Liquid is poured into a drone's spray tank through this neck, and a screw cap closes it. The tank's roof, 3 mm HDPE, is the datum and has a 65 mm hole. The cap has an M72 × 3 internal thread that starts 12 mm above the roof, and it presses a flat rubber ring, 2 mm thick and 72.6 mm across, on the neck 26 mm above the roof. The opening must be at least 50 mm wide. The joint to the tank has to stay tight against pesticide, 0.03 bar and a cap turned by hand with about 2 N·m, flight after flight. One goes on each machine, 200 a year.

A welded joint needs no seal that pesticide could attack, so the neck is HDPE like the tank. For 200 pieces it is turned from stock, without a mould.

A 64.6 mm spigot, 3 mm long, centres the neck in the 65 mm hole. A flange of 75 mm diameter and 3 mm thickness lies on the roof and gives a ring about 5 mm wide for the hot-plate weld.

The bore is 59 mm, well over the 50 mm asked. The M72 × 3 thread runs from 9 to 26 mm above the roof. Below it a relief of 67.5 mm diameter lets the threading tool run out and still leaves 4.25 mm of wall. The top face is as wide, and the rubber ring seals on it.

CAD program (OpenSCAD, mm):

```openscad
// Filler neck.

$fn = 96;

TANK_WALL = 3;
FILLER_HOLE = 65;
FILLER_BORE = 59;
FILLER_M = 72;
FILLER_PITCH = 3;
FILLER_FLANGE = 75;
FILLER_H = 26;
WELD_FLANGE = 3;

// Round piece; outside and inside are rows of [place along the axis, diameter], both rising.
module turned(outside, inside) {
    rows = concat(outside, [for (k = [len(inside) - 1 : -1 : 0]) inside[k]]);
    rotate_extrude()
        polygon([for (row = rows) [row[1] / 2, row[0]]]);
}

// A neck that is welded into the tank's wall: spigot, flange, relief and thread.
function neck_outside(hole, flange, m, pitch, high, start) =
    let (root = m - 1.5 * pitch)
    [
        [-TANK_WALL, hole - 0.4], [0, hole - 0.4],
        [0, flange], [WELD_FLANGE, flange],
        [WELD_FLANGE, root], [start, root],
        [start, m], [high - 0.75 * pitch, m], [high, root]
    ];

FILLER_OUTSIDE = neck_outside(FILLER_HOLE, FILLER_FLANGE, FILLER_M, FILLER_PITCH, FILLER_H, 9);

turned(FILLER_OUTSIDE, [[-TANK_WALL, FILLER_BORE], [FILLER_H, FILLER_BORE]]);
```
